A toy's camera mast turns by hand in a deck. Under the deck, this part keeps the mast down against a friction spring. It turns with the mast, and the mast's screw must not work loose.

Datum: the end face of the mast's pivot, looking down.
- Pivot: 6.1 mm across, with a slot 1.4 wide and 1.1 deep across its end, and a pilot hole for a 2.9 × 16 screw with a 5.5 head.
- Steel wave spring round the pivot: 6.4 bore, 10.4 outside, 10 N. It lies between the deck's bearing, 0.6 above the datum, and this part.
- A moving lever passes 5.0 mm from the axis and can rise to 3 mm below the datum.
- Worst load: a 67 N pull, 83 mm up the mast, tips it on its 12.7 mm flange radius. That puts up to 440 N on the screw.

50,000 a year.

The spring rubs on this washer whenever a child turns the mast, so it is acetal, injection moulded as a plain ring.

At 11 mm across it covers the whole spring. A bar on its top, 1.2 mm wide, 0.9 mm high and parted by the screw's hole, enters the pivot's slot with 0.2 mm of play. The washer therefore turns with the mast, and the friction never reaches the screw head.

It is 3.2 mm thick. Under 440 N the screw head tries to punch through a ring of π × 5.5 × 3.2 = 55 mm², which gives 8 MPa, low for acetal.

A full cylinder of that thickness would meet the lever, which passes inside the washer's 5.5 mm radius. So the lowest 1.2 mm is coned down to 7.5 mm across. At the lever's highest point the radius is about 4 mm, which leaves 1 mm sideways. The cone slopes out over the lever's top edge, though, and measured square to it the lever clears by just under 0.6 mm. The screw's hole is 3.2 mm.

CAD program (OpenSCAD, mm):

```openscad
// Mast washer.

$fn = 96;

PIVOT_HEAD = 5.5;
PIVOT_CLEAR = 3.2;
PIVOT_D = 6.1;
RETAINER_D = 11;
RETAINER_T = 3.2;
KEY_W = 1.2;
KEY_H = 0.9;

eps = 0.01;


// Holds the mast down against its wave spring, and is keyed to the pivot so that the screw stays tight.
module mast_washer() {
    r = RETAINER_D / 2;
    key_l = PIVOT_D - 0.4;
    difference() {
        union() {
            rotate_extrude()
                polygon([[0, 0], [0, -RETAINER_T], [PIVOT_HEAD / 2 + 1, -RETAINER_T], [r - 0.05, -2], [r, 0]]);  // coned to clear the lift lever
            translate([-key_l / 2, -KEY_W / 2, -eps])
                cube([key_l, KEY_W, KEY_H + eps]);
        }
        translate([0, 0, -RETAINER_T - eps])
            cylinder(h = RETAINER_T + KEY_H + 2 * eps, d = PIVOT_CLEAR);
    }
}


mast_washer();
```
